Each side of a rack power shelf needs a latch that holds it between the rack's posts and also serves to draw it out, at up to 90 N a side. It works through a window in the 1.2 mm side wall, 12.5 to 31 mm behind the shelf's front edge and 15 mm high. The catch must stand 4.5 mm out of the wall, be pushed in by the post as the shelf slides home, and retract inside the wall's outer face under less than 20 N. Behind the wall there is 7 mm of depth for 300 mm back; on one side a guide rib, 5 to 12 mm below the window's middle, leaves 5.8 mm from 44 mm back. In front, the wall runs on as an ear 18 mm long, whose lip turns in to 2.5 mm inside the wall's inner face. On one side a thumb tab stands 13.5 mm inside that face, 7 to 23 mm in front of the edge. The rest is open. A stop on the neighbouring wall enters the catch's hollow, 18 mm behind the front edge. The hand holds a 4 mm wire ring, whose wire lies 34.5 mm in front of that edge and 1.8 mm inside the wall's inner face. 20,000 a year, for dry indoor use.

With 7 mm of depth, a single spring leaf is simpler than a pivot and coil spring. I use half-hard stainless strip, 1.2 mm thick, from a progressive die.

The leaf is 24 mm wide and bends from a root 150 mm back. Two flush rivets hold its tail, and a 3 mm step at the root gives it room to bow. A rib 84 mm long stiffens the middle, so bending stays near the root. Made just as it lies on the wall, the leaf would press with no force: an error of 1 degree in the bend at the root could leave the catch 2.3 mm short. So it is bent 3 degrees further toward the wall there, and the model shows it free, before the wall presses it back. Then 4 N on the ring lift it off the wall, and 7 N bring the catch to its stop. At 7 N on the ring the section through the first rivet hole, 16 mm behind the root, sees 7 x 200.5 / 5.02 = 280 MPa, well under the strip's yield of about 750.

The catch is folded from the same strip, 13 mm wide, with a square front face that holds and a rear ramp for the post. Pulling at 90 N, 6.9 mm off its crest, gives 90 x 6.9 / 3.12 = 200 MPa. In front, a 20 mm strap slants inward by about 3 mm, turns back outward and ends in a curl round the ring's wire.

The model, in CadQuery:

```python
"""Rack latch, free: its leaf is bent 3 degrees further at the root than when it lies on the wall."""

from math import atan, atan2, copysign, cos, degrees, hypot, pi, radians, remainder, sin, tan
import cadquery as cq

SIDES = (-1, 1)
RIVET_SINK = (3.1, 5.5, 120)
RACK_T, RACK_W, RACK_STRAP, RACK_KNEE = 1.2, 13, 20, 3
RACK_LEAF, RACK_ROOT, RACK_STEP, RACK_END = 24, 150, 3, 198
RACK_FREE = 3  # degrees of further bend at the root, which press the leaf on the wall
RACK_RIVETS = (166, 190)  # riveted, since stainless steel cracks when it is welded to the wall's zinc
RACK_RIB, RACK_RIB_Y = (84, 8, 1.2), 50  # (length, width, height), and its middle behind the catch: it stiffens the leaf
BUMP_Y, BUMP_H = (14, 20, 30), 5.7  # face, crest, foot of the ramp
RING_AT = (-1.8, -34.5)
RING_D = 4
JOG_L, JOG = 16.5, 15  # shallow, so that it keeps off the thumb tab in front of the shelf
CURL, CURL_R = 280, RING_D / 2 + 0.05


def bend(start, way, radius, turn, shift):
    """Start, middle and end of an arc that leaves start at the angle way, shifted to its left."""
    r = copysign(radius, turn)
    x, y = start[0] - r * sin(way), start[1] + r * cos(way)
    return [(x + (r - shift) * sin(a), y - (r - shift) * cos(a)) for a in (way, way + turn / 2, way + turn)]


def folded(width, points, t, curl):
    """A strip of folded sheet. Its middle runs through the points, and ends in a curl (radius, degrees)."""
    radius = 1.5 * t
    ways = [atan2(b[1] - a[1], b[0] - a[0]) for a, b in zip(points, points[1:])]
    arcs = []
    for (x, y), way, onward in zip(points[1:], ways, ways[1:]):
        turn = remainder(onward - way, 2 * pi)
        back = radius * tan(abs(turn) / 2)
        arcs.append(((x - back * cos(way), y - back * sin(way)), way, radius, turn))
    arcs.append((points[-1], ways[-1], curl[0] + t / 2, radians(curl[1])))

    (x, y), way = points[0], ways[0]
    dx, dy = -sin(way) * t / 2, cos(way) * t / 2
    strip = cq.Workplane("XY", origin=(0, 0, -width / 2)).moveTo(x + dx, y + dy)
    for arc in arcs:
        a, b, c = bend(*arc, t / 2)
        strip = strip.lineTo(*a).threePointArc(b, c)
    for arc in reversed(arcs):
        a, b, c = bend(*arc, -t / 2)
        strip = strip.lineTo(*c).threePointArc(b, a)
    return strip.lineTo(x - dx, y - dy).close().extrude(width)


def pad(length, width, h):
    """The body of an emboss: a round-ended top on walls of 45 degrees."""
    return cq.Workplane("XY").slot2D(length + 2 * h, width + 2 * h).extrude(h, taper=45)


def emboss(body, place, length, width, h, t):
    form = pad(length, width, h).val()
    hollow = place * cq.Location((0, 0, -t))
    return body.union(cq.Workplane(obj=form.moved(place))).cut(cq.Workplane(obj=form.moved(hollow)))


m = -RACK_T / 2
RACK_RIB_AT = cq.Location(
    (m, BUMP_Y[2], 0), (0, 0, 1), degrees(atan(RACK_STEP / (RACK_ROOT - BUMP_Y[2])))
) * cq.Location(cq.Plane(origin=(m, RACK_RIB_Y, 0), xDir=(0, 1, 0), normal=(-1, 0, 0)))

jog = radians(JOG)
reach = CURL_R + RACK_T / 2
start = (RING_AT[0] + reach * cos(jog), RING_AT[1] + reach * sin(jog))
knee = (start[0] - JOG_L * sin(jog), start[1] + JOG_L * cos(jog))
root = (m - RACK_STEP, RACK_ROOT)  # the step leaves the leaf room to bow
free = radians(RACK_FREE)
# The leaf is drawn as it lies on the wall, with the tail turned about the root; the whole is turned back below
tail = [
    (root[0] + RACK_STEP * cos(free) + y * sin(free), root[1] + y * cos(free) - RACK_STEP * sin(free))
    for y in (RACK_END - RACK_ROOT, 2 * RACK_STEP)
] + [root]
catch = [(m, BUMP_Y[2]), (m + BUMP_H, BUMP_Y[1]), (m + BUMP_H, BUMP_Y[0]), (m, BUMP_Y[0])]

latch = folded(RACK_LEAF, [*tail, *catch, (m, RACK_KNEE), knee, start], RACK_T, (CURL_R, -CURL))
for y0, y1, width in (
    (BUMP_Y[0] - 4, BUMP_Y[2] + 4, RACK_W),
    (2 * RING_AT[1], BUMP_Y[0], RACK_STRAP),
):
    latch = latch.cut(
        cq.Workplane("YZ")
        .pushPoints([((y0 + y1) / 2, s * (width / 2 + RACK_LEAF) / 2) for s in SIDES])
        .rect(y1 - y0, RACK_LEAF - width / 2)
        .extrude(10, both=True)
    )
latch = emboss(latch, RACK_RIB_AT, *RACK_RIB, RACK_T)
latch = latch.rotate((*root, 0), (*root, 1), RACK_FREE)  # the tail is flat on the wall again, and the leaf free
latch = latch.cut(
    cq.Workplane("YZ")
    .pushPoints([(y, 0) for y in RACK_RIVETS])
    .circle(RIVET_SINK[0] / 2)
    .extrude(2 * RACK_T, both=True)
)

result = latch
```
